We need 320 a year of the piece that holds a gear motor in the end of a tubular axle and keeps the wheel on that axle. Heights count outward from the gearbox face.

The gearbox has a 16 mm pilot, 2 high, and four M3 threads on a 22 mm circle. The axle is 32 mm outside, 30 inside, and ends at 11.5. It has countersunk holes for M3 screws at height 3, on opposite sides.

The wheel's bush, 32.25 bore, slides on over axle and mount, and ends at 13.8. It pushes outward with 215 N in a slanting landing. The wheel must come off for service.

Inside turns a hub, 15 mm in diameter from height 4, with a 27 mm flange from 17 to 19. Its M4 set screw, at height 9, is tightened before the motor enters the axle. From 19 outward a clutch disc turns, so stop short of it.

Torque reaches 3.5 N m. The motor's heat should pass into the axle.

Everything here is round about one axis, so the mount is turned from 6061 aluminium, which also leads heat into the axle. It is 18.2 mm long and ends 0.8 mm short of the clutch disc.

A 29.8 mm spigot enters the axle, and a 32 mm head meets its end and continues the surface for the bush. The 6 mm floor has a 16.1 mm bore, which centres on the gearbox pilot and lets the hub through, and four 3.4 mm holes for the motor screws. Beyond it a 28 mm cup clears the flange by 0.5 mm.

Two M3 threads run into the floor from the sides. At 3.5 N m each screw takes 3500 / (2 x 15) = 117 N where it crosses from mount to axle. The outward thrust adds 215 / 2 = 108 N at right angles, 159 N together.

A groove of 30.3 x 1.6 mm at height 14 takes a standard 32 mm circlip, which lets the wheel off. The wall under it is 1.15 mm: 215 N over 105 mm² is 2 MPa. A 4.5 mm side hole at height 9 reaches the set screw on the bench. It leaves 78 mm² of the spigot's 0.9 mm wall, the weakest section on the thrust's way to the screws: 215 N makes 2.8 MPa there.

CAD program (build123d, mm):

```python
"""Motor mount. Screwed to the gearbox and into the axle's end; its circlip keeps the wheel on."""

from build123d import *

SEAT_Z = 16  # radius of an axle
EDGE = 0.5  # broken edges and lead-ins
AXLE_D = 2 * SEAT_Z
AXLE_END = 56.5
MOTOR_Z = 45  # gearbox face
MOTOR_PCD = 22
MOUNT_D, MOUNT_T, MOUNT_CUP, MOUNT_PILOT = 29.8, 6, 28, 16.1
GROOVE_Z, GROOVE_D, GROOVE_W, GROOVE_LAND = 59, 30.3, 1.6, 2.6  # for a DIN 471 circlip of 32
MOUNT_END = GROOVE_Z + GROOVE_W + GROOVE_LAND
FIX_Z = MOTOR_Z + MOUNT_T / 2
FIX_RELIEF = 5.6
SET_Z = 54
M3, M4 = 3.4, 4.5  # clearance holes
UP = (Align.CENTER, Align.CENTER, Align.MIN)
DOWN = (Align.CENTER, Align.CENTER, Align.MAX)


def radial(angle, r, z):
    """A place on an axle or a round piece, its z pointing outward."""
    return Rot(0, 0, angle) * Pos(r, 0, z) * Rot(0, 90, 0)


r, head, floor, pilot = MOUNT_D / 2, AXLE_D / 2, MOTOR_Z + MOUNT_T, MOUNT_PILOT / 2
with BuildPart() as mount:
    with BuildSketch(Plane.XZ):
        Polygon((pilot, MOTOR_Z), (r - EDGE, MOTOR_Z), (r, MOTOR_Z + EDGE), (r, AXLE_END), (head, AXLE_END), (head, GROOVE_Z), (GROOVE_D / 2, GROOVE_Z), (GROOVE_D / 2, GROOVE_Z + GROOVE_W),
                (head, GROOVE_Z + GROOVE_W), (head, MOUNT_END - EDGE), (head - EDGE, MOUNT_END), (MOUNT_CUP / 2, MOUNT_END), (MOUNT_CUP / 2, floor), (pilot, floor), align=None)
    revolve(axis=Axis.Z)
    with Locations((0, 0, floor)):
        with PolarLocations(MOTOR_PCD / 2, 4, 45):
            Cylinder(M3 / 2, MOUNT_T, align=DOWN, mode=Mode.SUBTRACT)
    with Locations(radial(0, r, FIX_Z), radial(180, r, FIX_Z)):
        CounterSinkHole(1.5, FIX_RELIEF / 2, r, 90)  # M3
    with Locations(radial(90, 0, SET_Z)):
        Cylinder(M4 / 2, AXLE_D, align=UP, mode=Mode.SUBTRACT)  # way to the hub's set screw

result = mount.part
```
